In a palletizing arm, this lever turns on the elbow axis and passes the level from one rod to the next, so that the gripper never tilts. Measured from that axis and from the hub's outer end (x toward the arm), it runs on a 65 mm shaft in a tapered roller pair of 65 × 100 × 46 mm with a 75 × 90 × 8 mm seal, under a 140 mm cap with an 18 mm spigot and four M6 screws on a 122 mm circle, and holds two 50 mm pins with 84 mm heads, each on four M6 screws on a 68 mm circle: one 385 mm ahead and 305 above, for a rod in the plane x = 116, the other 420 behind and 215 above, for a rod at x = 190, both rod eyes being 70 mm wide. The arm's flange begins at x = 81 and its screw heads, on a 250 mm circle, at x = 71; a hard stop puts 7 kN along the front rod and 5 kN along the rear one, in dust, and 40 are needed a year.

Three parallel bores far apart, joined by a light web, suit a sand casting in A356. At 40 a year a pattern is cheap enough, and the bosses come cored.

The web is 44 mm thick and ends at x = 68, which clears the screw heads by 3 mm. Its upper edge is hollowed to a 430 mm radius, which joins the two arms without a sharp corner. The rear rod bends the web most, as it pulls 144 mm beside the web's middle: 5 kN × 144 mm on 88 × 44²/6 mm³, next to the boss, gives 25 MPa. With bending in the web's plane, it comes to about 30 MPa. The 6.6 mm fixture hole in this arm leaves 100 mm of the web's width: 5 kN × 144 mm on 100 × 44²/6 mm³ gives 22 MPa, which the hole's edge raises about 2.6 times, to 58 MPa. That is about a third of the 165 MPa at which A356-T6 yields.

The rear boss is 144 mm long and the front one 70, so each reaches to 4 mm from its rod's eye. Bearing seat, seal seat and both pin bores are all cut from the outer side. One set-up therefore keeps them parallel, and a 5 mm step holds the bearing's outer ring.

The part in CadQuery (millimetres):

```python
"""Bell crank. The origin lies on the elbow axis, with x toward the arm, y ahead and z up; the hub's outer end is at x = -326, so the brief's x is this x plus 326."""

import math
import cadquery as cq

REAR_PIN, FRONT_PIN = (-420, 215), (385, 305)  # the short sides of the two levelling parallelograms
DRAFT = 1.5  # of all sand castings
EYE_W, EYE_GAP, EYE_LIP = 70, 4, 12
EYE_BACK = 1.5  # an eye's cast back falls so far short of its width
CRANK_BEARING, CRANK_SEAL = (65, 100, 46), (75, 90, 8)  # bore, outside, width
PIN_D = 50
PIN_CIRCLE = 68
BOSS_W = 70
CRANK_X, CRANK_HUB_X, CRANK_CIRCLE = -319, (-326, -250), 122
LOWER_ROD_X = -136
TOOLING_D = 6.6  # the holes by which a casting is screwed to the machine; they are plugged afterwards
TAP_D, TAP_CORE, TAP_PITCH, TAP_DEPTH = 6, 5, 1, 14
LEAD_IN = 0.8


def polar(radius, degrees, about=(0, 0)):
    return (about[0] + radius * math.cos(math.radians(degrees)), about[1] + radius * math.sin(math.radians(degrees)))


def circle_of(d, count, first=0, about=(0, 0)):
    return [polar(d / 2, first + 360 * k / count, about) for k in range(count)]


def belt(workplane, circles):
    """The outline of a belt laid counter-clockwise round circles (u, v, r); a negative r makes a hollow curve."""
    pairs = list(zip(circles, circles[1:] + circles[:1]))
    normals = [math.degrees(math.atan2(b[1] - a[1], b[0] - a[0]) - math.acos((a[2] - b[2]) / math.dist(a[:2], b[:2]))) for a, b in pairs]
    workplane = workplane.moveTo(*polar(circles[0][2], normals[-1], circles[0]))
    for k, (a, b) in enumerate(pairs):
        came, goes = normals[k - 1], normals[k]
        sweep = (goes - came) % 360 if a[2] > 0 else -((came - goes) % 360)
        workplane = workplane.threePointArc(polar(a[2], came + sweep / 2, a), polar(a[2], goes, a))
        if k < len(pairs) - 1:
            workplane = workplane.lineTo(*polar(b[2], goes, b))
    return workplane.close()


def about_x(profile, y=0, z=0):
    """A half section (x, radius) revolved about a line along x."""
    return cq.Workplane("XY", origin=(0, y, z)).polyline(profile).close().revolve(360, (0, 0, 0), (1, 0, 0))


def boss(radius, start, parting, end, y=0, z=0, edge=5):
    """A round cast boss along x, machined flat at its start and rounded at its end."""
    lean = math.tan(math.radians(DRAFT))
    profile = [
        (start, 0),
        (start, radius - lean * (parting - start)),
        (parting, radius),
        (end, radius - lean * (end - parting)),
        (end, 0),
    ]
    return about_x(profile, y, z).faces(">X").edges().fillet(edge)


def seat(d, start, depth, y=0, z=0):
    """A bore along x with a lead-in at its mouth."""
    r = d / 2
    return about_x([(start, 0), (start, r + LEAD_IN), (start + LEAD_IN, r), (start + depth, r), (start + depth, 0)], y, z)


def tapped(start, y, z):
    """A tapped hole along x, with the drill that goes ahead of the tap."""
    r, core = TAP_D / 2, TAP_CORE / 2
    thread_end = start + TAP_DEPTH
    drill_end = thread_end + 3 * TAP_PITCH
    tip = drill_end + core * math.tan(math.radians(20))
    return about_x([(start, 0), (start, r), (thread_end, r), (thread_end, core), (drill_end, core), (tip, 0)], y, z)


CRANK_PARTING = -280
REAR_BOSS_W = LOWER_ROD_X - EYE_W / 2 - EYE_GAP - CRANK_X

# The web, widest at the parting, with rounded rims
web = [(0, 0, 88), (*FRONT_PIN, 40), (-25, 560, -430), (*REAR_PIN, 40)]
half_web = (
    belt(cq.Workplane("YZ", origin=(CRANK_PARTING, 0, 0)), web)
    .extrude(22, taper=DRAFT)
    .faces(">X").edges().fillet(8)
)
crank = half_web.union(half_web.mirror("YZ", (CRANK_PARTING, 0, 0)))

# The hub and the two pin bosses
crank = (
    crank
    .union(boss(74, CRANK_HUB_X[0], CRANK_PARTING, CRANK_HUB_X[1] - EYE_BACK, 0, 0, 3))
    .union(boss(51, CRANK_X, CRANK_PARTING, CRANK_X + BOSS_W, *FRONT_PIN, 3))
    .union(boss(51, CRANK_X, CRANK_PARTING, CRANK_X + REAR_BOSS_W, *REAR_PIN, 3))
)

# Tooling holes through the web
crank = crank.cut(
    cq.Workplane("YZ", origin=(-304, 0, 0))
    .pushPoints([(-290, 140), (270, 200), (0, 108)])
    .circle(TOOLING_D / 2)
    .extrude(50)
)

# Seats of the bearing pair and its seal, and the bores for the pins
crank = (
    crank
    .cut(seat(CRANK_BEARING[1], CRANK_HUB_X[0], CRANK_HUB_X[1] - CRANK_HUB_X[0] - EYE_LIP))
    .cut(seat(CRANK_SEAL[1], CRANK_HUB_X[1] - EYE_LIP, EYE_LIP - EYE_BACK + 0.5))
    .cut(seat(PIN_D, CRANK_X, BOSS_W + 1, *FRONT_PIN))
    .cut(seat(PIN_D, CRANK_X, REAR_BOSS_W + 0.5, *REAR_PIN))
)

# Threads for the bearing cap and the pin flanges
for mouth, circle, centre in [
    (CRANK_HUB_X[0], CRANK_CIRCLE, (0, 0)),
    (CRANK_X, PIN_CIRCLE, FRONT_PIN),
    (CRANK_X, PIN_CIRCLE, REAR_PIN),
]:
    for y, z in circle_of(circle, 4, 45, centre):
        crank = crank.cut(tapped(mouth, y, z))

result = crank
```
